- Links a robot's elbow joint to its forearm and encloses four motors. It rides on a 900 mm arm, so weight counts.
- Datum: forearm axis (x forward), directly above the elbow axis; y left, z up.
- Right, y = -112, z = -175: elbow reducer with a 176 mm spigot, a 236 mm flange and sixteen M8 on a 216 mm circle.
- The elbow motor, 173 mm across its corners, must come out to the left with the reducer in place.
- Front, x = 125: forearm gear case, seven M10 and two 8 mm dowels. Its three motors reach inside, on a plate that extends 101 mm to the right of the forearm axis; the harness enters at y = -72, z = -96.
- Rear, x = -130: removable cover, four M6.
- Left: gripper valves, with two M16x1.5 outlets.
- Right, x = 52, z = -301: a 10 mm reference hole. At the elbow's zero a pin passes it and its mate in the arm.
- Elbow torque 3,050 N m peak. An end stop on the right, 142 mm from the elbow axis and centred on y = -135, may take 70 kN (estimate).
- IP67. 200 a year.

The housing is a closed box with large openings on four sides, made 200 times a year. Sand casting round one core suits that, and A356 keeps it light. It measures about 255 by 258 by 475 mm, with walls of 9 mm, thinning to 6.5 mm where the underside turns up toward the front.

The right wall is thinnest beside the front opening, at z = 0. The opening reaches 103 mm from the forearm axis, to clear the motors' plate by 2 mm. A wall at y = -106 would be only 106 - 103 = 3 mm thick there, too little for a sand casting and for a watertight joint. So it stands at y = -109 at the front, which leaves 6 mm. Toward x = 0, where the mould parts, it leans out to -111.3: that gives 1 degree of draft, and stays 0.7 mm under the milled face round the reducer. The gear case's designer is asked to move that case's right edge out by 3 mm at the joint, to y = -109 too; otherwise the two faces would still meet on only 3 mm.

The right wall is thickened round the reducer's bore. Peak torque loads each M8 with 3,050 / 0.108 / 16 = 1.8 kN sideways, which friction holds; the threads are 21 mm deep because aluminium is soft.

A 180 mm opening in the left wall passes the motor's 173 mm corners. Its hatch has eight M6.

Screws alone shouldn't take the end stop's blow. A pocket 14 mm deep holds a steel block, so the casting's wall takes the push. But the blow lands 30 mm further out than the middle of that wall, and tips the block with 70 x 0.030 = 2.1 kN m. The two M10 hold it down, on average 31 mm from the edge that it tips over, so each must clamp with at least 2.1 / 0.031 / 2 = 34 kN. That takes class 12.9, tightened to about 50 kN; class 8.8 gives only 30.

Inside, a small cast bridge gives the harness a place to be tied. The joint faces carry 3 mm of stock and are milled from four sides. Holes for clamping studs lie under the mating parts.

CAD program (FreeCAD, mm):

```python
"""Elbow housing."""

import math

import FreeCAD as App
import Part
from FreeCAD import Vector

FOREARM_RISE = 175
ELBOW_RANGE = (-180, 75)
STOCK = 3  # on the machined faces of castings
LEAD = 0.5  # lead-in chamfer
BREAK = 0.4  # chamfer on the cut edges that a hand meets
PITCH = {6: 1, 8: 1.25, 10: 1.5}
WAYS = {"+X": Vector(1, 0, 0), "-X": Vector(-1, 0, 0), "+Y": Vector(0, 1, 0), "-Y": Vector(0, -1, 0), "+Z": Vector(0, 0, 1)}


def point(way, level, u=0, v=0):
    return Vector(*{"X": (level, u, v), "Y": (u, level, v), "Z": (u, v, level)}[way[1]])


def on(way, level, u=0, v=0):
    """A place on a face: z looks that way."""
    return App.Placement(point(way, level, u, v), App.Rotation(Vector(0, 0, 1), WAYS[way]))


def polar(radius, angle, centre=(0, 0)):
    return centre[0] + radius * math.cos(math.radians(angle)), centre[1] + radius * math.sin(math.radians(angle))


def bearing_to(a, b):
    return math.degrees(math.atan2(b[1] - a[1], b[0] - a[0]))


def ring(radius, count, first=0, centre=(0, 0)):
    return [polar(radius, first + 360 * k / count, centre) for k in range(count)]


def grid(us, vs):
    return [(u, v) for u in us for v in vs]


def disc(d, centre=(0, 0)):
    return [(*centre, d / 2)]


def discs(d, spots):
    return [(*s, d / 2) for s in spots]


def swung(shape, angle, centre=(0, 0)):
    """Turned about the origin, which then moves to centre."""
    return [(*polar(math.hypot(u, v), angle + bearing_to((0, 0), (u, v)), centre), *rest) for u, v, *rest in shape]


def oblong(u0, u1, v0, v1, r):
    return [(u0 + r, v0 + r, r), (u1 - r, v0 + r, r), (u1 - r, v1 - r, r), (u0 + r, v1 - r, r)]


def grown(shape, by):
    return [(u, v, r + by) for u, v, r in shape]


def outline(way, level, shape):
    """The taut outline round two or more discs (u, v, radius), listed counter-clockwise."""
    pairs = list(zip(shape, shape[1:] + shape[:1]))
    normals = [bearing_to(a, b) - math.degrees(math.acos((a[2] - b[2]) / math.dist(a[:2], b[:2]))) for a, b in pairs]
    edges = []
    for (a, b), before, after in zip(pairs, normals[-1:] + normals, normals):
        sweep = (after - before) % 360
        start, middle, end = [point(way, level, *polar(a[2], before + sweep * k / 2, a)) for k in range(3)]
        edges.append(Part.Arc(start, middle, end).toShape())
        edges.append(Part.LineSegment(end, point(way, level, *polar(b[2], after, b))).toShape())
    return Part.Wire(edges)


def pad(way, level, shape, height, taper=0):
    """Extrudes the outline from level along way, with draft if taper is given."""
    less = height * math.tan(math.radians(taper))
    if len(shape) == 1:
        u, v, r = shape[0]
        if taper:
            return Part.makeCone(r, r - less, height, point(way, level, u, v), WAYS[way])
        return Part.makeCylinder(r, height, point(way, level, u, v), WAYS[way])
    foot = outline(way, level, shape)
    if taper:
        top = outline(way, level, grown(shape, -less)).translated(WAYS[way] * height)
        return Part.makeLoft([foot, top], True, True)
    return Part.Face(foot).extrude(WAYS[way] * height)


def spun(points):
    """The solid of a profile (radius, z) about z."""
    corners = [Vector(r, 0, z) for r, z in points]
    return Part.Face(Part.makePolygon(corners + corners[:1])).revolve(Vector(0, 0, 0), Vector(0, 0, 1), 360)


def seat(way, level, d, centre, height):
    """A bore from level outward, with a lead-in at its mouth."""
    r = d / 2
    bore = spun([(0, 0), (r, 0), (r, height - LEAD), (r + LEAD, height), (0, height)])
    bore.Placement = on(way, level, *centre)
    return bore


def rim(way, level, lobes):
    """The burr to take off the outer edge of a milled face: the outline of its lobes together."""
    under = level - 2 * BREAK * (1 if way[0] == "+" else -1)
    burr = pad(way, under, grown(lobes[0], BREAK / 2), 3 * BREAK)
    for lobe in lobes[1:]:
        burr = burr.fuse(pad(way, under, grown(lobe, BREAK / 2), 3 * BREAK)).removeSplitter()
    for lobe in lobes:
        burr = burr.cut(pad(way, under, grown(lobe, BREAK), 3 * BREAK, 45))
    return burr


def holes(way, level, spots, d, depth, thread=0, tip=140, fine=0):
    """Like holes in one face. thread: the tapped depth; tip: the drill's angle; fine: a pitch other than the coarse one."""
    r = (d - (fine or PITCH[d])) / 2 if thread else d / 2
    step = [(d / 2, -thread), (r, -thread)] if thread else []
    hole = spun([(0, 0), (d / 2, 0), *step, (r, -depth), (0, -depth - r / math.tan(math.radians(tip / 2)))])
    group = []
    for spot in spots:
        tool = hole.copy()
        tool.Placement = on(way, level, *spot)
        group.append(tool)
    return group


def tapped(way, level, spots, d, thread):
    return holes(way, level, spots, d, thread + 3 * PITCH[d], thread)


def fixture_holes(way, level, spots, depth):
    """The studs that hold a casting on the mill pass here; their heads lie sunk under the face"""
    return [holes(way, level, spots, 14, 8, tip=118), holes(way, level, spots, 8, depth, tip=118)]


def faceted(rows, wall=0):
    """A body with flat facets and round corners along X, through rows (x, y0, y1, z0, z1, corner radius)."""
    return Part.makeLoft([outline("+X", x, oblong(y0 + wall, y1 - wall, z0 + wall, z1 - wall, max(r - wall, 6))) for x, y0, y1, z0, z1, r in rows], True, True)


def facets_at(rows, x):
    """The outline of such a body where it is faced at x."""
    a, b = next(pair for pair in zip(rows, rows[1:]) if pair[0][0] <= x <= pair[1][0])
    return oblong(*(u + (v - u) * (x - a[0]) / (b[0] - a[0]) for u, v in zip(a[1:], b[1:])))


# Gear centres: module * (teeth + teeth) / 2
ROLL_MOTOR_AT = (0, -1 * (15 + 105) / 2)
LAY_RADIUS = 1.5 * (12 + 108) / 2
LAY_AT = polar(LAY_RADIUS, math.degrees(math.asin(LAY_RADIUS / 2 / ROLL_MOTOR_AT[1])))
OVERRUN = 1  # degrees from the end of a range to its buffer

# The elbow's stop: two buffers, screwed back to back into a solid lug, and a solid striker on the other link.
# STOP_LUG and STOP_STRIKER are the bearings of their middles; STOP_HALF is half the lug's angle
STOP_RADIUS, STOP_D, STOP_LENGTH = 142, 40, 58
STOP_LUG, STOP_HALF, STOP_STRIKER = 202.5, 21, 60
# Each flank lies this far behind its radius, so that the two are parallel when the buffer is crushed by 40 %
STOP_SETBACK = 0.3 * STOP_LENGTH


def striker_half():
    inner, rise = STOP_RADIUS - STOP_D / 2, STOP_LENGTH - STOP_SETBACK
    touch = math.degrees(math.atan2(rise, inner) - math.asin(STOP_SETBACK / math.hypot(inner, rise)))
    low, high = ELBOW_RANGE
    return 180 - (high - low) / 2 - OVERRUN - touch - STOP_HALF


def wedge(middle, half, centre=(0, 0)):
    """The plan of a lug or a striker."""
    r, reach = 7, STOP_D / 2 - 4
    return [corner for side in (-1, 1) for corner in swung([(STOP_RADIUS + k * side * reach, -side * (STOP_SETBACK + r), r) for k in (1, -1)], middle + side * half, centre)]


ELBOW_ZERO_R = 136
ELBOW_AT = (0, -FOREARM_RISE)
HOUSING_BACK, HOUSING_FRONT, HOUSING_Y, HOUSING_WALL = -130, 125, -112, 9
# The right wall leaves 6 mm beside the front opening; at x = 0 it stays just under the milled face HOUSING_Y
HOUSING_ROWS = [(HOUSING_BACK - STOCK, -106, 141, -266, 153, 24), (-60, -109, 143, -297, 155, 24), (0, -111.3, 145, -305, 157, 24), (60, -110.2, 143, -290, 155, 24),
                (HOUSING_FRONT + STOCK, -109, 141, -225, 153, 24)]
HOUSING_ROOM_ROWS = [(HOUSING_BACK + 18, -106, 141, -273, 153, 24), *HOUSING_ROWS[1:4], (HOUSING_FRONT - 22, -109, 141, -245, 153, 24)]
BLOCK = wedge(STOP_STRIKER, striker_half(), ELBOW_AT)
BLOCK_SUNK = 14
BLOCK_POCKET = pad("-Y", HOUSING_Y + BLOCK_SUNK, grown(BLOCK, 0.05), BLOCK_SUNK)
BLOCK_SCREW_SPOTS = swung(grid([STOP_RADIUS + 1], (-16, 16)), STOP_STRIKER, ELBOW_AT)
BLOCK_SCREWS = tapped("-Y", HOUSING_Y + BLOCK_SUNK, BLOCK_SCREW_SPOTS, 10, 23)
# One of the axis's two reference holes. At its zero a 10 mm pin passes both
HOUSING_ZERO_SPOT = polar(ELBOW_ZERO_R, 90 + STOP_LUG, ELBOW_AT)
HOUSING_ZERO = holes("-Y", HOUSING_Y, [HOUSING_ZERO_SPOT], 10, 33, tip=118)
HATCH_Y, HATCH_D, HATCH_RIM = 146, 180, 226  # the elbow motor comes out through the left wall
HATCH_SCREWS = tapped("+Y", HATCH_Y, ring(100, 8, 22.5, ELBOW_AT), 6, 11)
USER_PAD, USER_OUTLETS = [(-91, 100, 22), (0, 100, 34)], {"air": (-88, 102), "signals": (-44, 102)}
USER_PORTS = holes("+Y", HATCH_Y, [*USER_OUTLETS.values()], 16, 25, 22, fine=1.5)
USER_SCREWS = tapped("+Y", HATCH_Y, grid((-16, 16), (84, 116)), 6, 11)
CABLE_ENTRY = (-72, -96)
BRIDGE_X, BRIDGE_Y, BRIDGE_Z = -86, -66, -78  # the face of the cast bridge that the harness is tied to
PLATE_LOBES = [disc(202), disc(142, LAY_AT), oblong(-44, 60, -108, 0, 10)]
HOUSING_FACES = [pad(way, x, oblong(-125, 160, -290, 170, 10), STOCK + 1) for way, x in (("-X", HOUSING_BACK), ("+X", HOUSING_FRONT))]
HOUSING_BORE_D = 176
HOUSING_BORE = seat("-Y", HOUSING_Y + 29, HOUSING_BORE_D, ELBOW_AT, 29)
HOUSING_SIDE_PADS = [[(*ELBOW_AT, 123), *grown(BLOCK[1:3], 10), (0, -20, 14)], [(*ELBOW_AT, 60), (0, HOUSING_ZERO_SPOT[1] - 4, 13), (*HOUSING_ZERO_SPOT, 13)]]
HOUSING_LEFT_PADS = [disc(HATCH_RIM, ELBOW_AT), USER_PAD]
HOUSING_BACK_RIM = rim("-X", HOUSING_BACK, [facets_at(HOUSING_ROWS, HOUSING_BACK)])
HOUSING_FRONT_RIM = rim("+X", HOUSING_FRONT, [[(y, z if z > 0 else z - r, r) for y, z, r in facets_at(HOUSING_ROWS, HOUSING_FRONT)]])  # it runs out at the blunt lower edge
HOUSING_SIDE_RIM = rim("-Y", HOUSING_Y, HOUSING_SIDE_PADS)
HOUSING_LEFT_RIMS = [rim("+Y", HATCH_Y, [boss]) for boss in HOUSING_LEFT_PADS]
HOUSING_MOUTH = oblong(-94, 129, -238, 128, 24)
HOUSING_RING = tapped("-Y", HOUSING_Y, ring(108, 16, 11.25, ELBOW_AT), 8, 21)
HOUSING_COVER_SCREWS = tapped("-X", HOUSING_BACK, grid((-42, 77), (-251, 140)), 6, 13)
HOUSING_CASE_SCREWS = tapped("+X", HOUSING_FRONT, [(-80, 126), (17, 132), (115, 126), (120, 40), (115, -160), (17, -190), (-80, -160)], 10, 25)
HOUSING_DOWELS = holes("+X", HOUSING_FRONT, [(-35, 128), (65, -180)], 8, 12)
HOUSING_END_STUDS, HOUSING_SIDE_STUDS = grid((-55, 95), (100, -175)), ring(100, 4, 45, ELBOW_AT)  # gear case, reducer and hatch cover their holes
HOUSING_FIXTURE_HOLES = [*fixture_holes("+X", HOUSING_FRONT, HOUSING_END_STUDS, 30), *fixture_holes("-Y", HOUSING_Y, HOUSING_SIDE_STUDS, 36), *fixture_holes("+Y", HATCH_Y, HOUSING_SIDE_STUDS, 26)]
HOUSING_HOLES = [HOUSING_RING, HOUSING_COVER_SCREWS, HOUSING_CASE_SCREWS, HOUSING_DOWELS, BLOCK_SCREWS, HOUSING_ZERO, HATCH_SCREWS, USER_PORTS, USER_SCREWS]


def housing_skin():
    skin = faceted(HOUSING_ROWS)
    for boss in HOUSING_SIDE_PADS:
        skin = skin.fuse(pad("-Y", HOUSING_Y + 30, boss, 30)).removeSplitter()
    for boss in HOUSING_LEFT_PADS:
        skin = skin.fuse(pad("+Y", HATCH_Y - 30, boss, 30)).removeSplitter()
    return skin


def housing_room():
    """The motor room"""
    room = faceted(HOUSING_ROOM_ROWS, HOUSING_WALL)
    room = room.fuse(pad("-X", HOUSING_BACK + 20, HOUSING_MOUTH, 30)).removeSplitter()
    room = room.cut(pad("+Y", HOUSING_Y, [(*ELBOW_AT, 124), *grown(BLOCK[1:3], 12)], 28))
    room = room.cut(pad("+Y", HOUSING_Y, discs(24, BLOCK_SCREW_SPOTS), 48))
    room = room.fuse(pad("-Y", HOUSING_Y + 30, disc(HOUSING_BORE_D - 2 * STOCK, ELBOW_AT), 42)).removeSplitter()
    bridge = pad("+Z", -5, oblong(-22, 22, -40, 0, 5), 10).cut(pad("+Z", -5, oblong(-12, 12, -17.5, -7, 3), 10))
    room = room.cut(bridge.translated(Vector(BRIDGE_X, BRIDGE_Y, BRIDGE_Z)))
    for boss in HOUSING_LEFT_PADS:
        room = room.cut(pad("-Y", HATCH_Y, boss, 18))
    room = room.fuse(pad("+Y", HATCH_Y - 24, disc(HATCH_D, ELBOW_AT), 36)).removeSplitter()
    for lobe in (*PLATE_LOBES, discs(34, [CABLE_ENTRY, (0, 0)])):
        room = room.fuse(pad("+X", HOUSING_FRONT - 24, grown(lobe, 2), 34)).removeSplitter()
    return room


housing = housing_skin().cut(housing_room())
for tool in (*HOUSING_FACES, HOUSING_BORE, BLOCK_POCKET):
    housing = housing.cut(tool)
for burr in (HOUSING_BACK_RIM, HOUSING_FRONT_RIM, HOUSING_SIDE_RIM, *HOUSING_LEFT_RIMS):
    housing = housing.cut(burr)
for group in (*HOUSING_HOLES, *HOUSING_FIXTURE_HOLES):
    housing = housing.cut(group)

result = housing.removeSplitter()
Part.show(result)
```
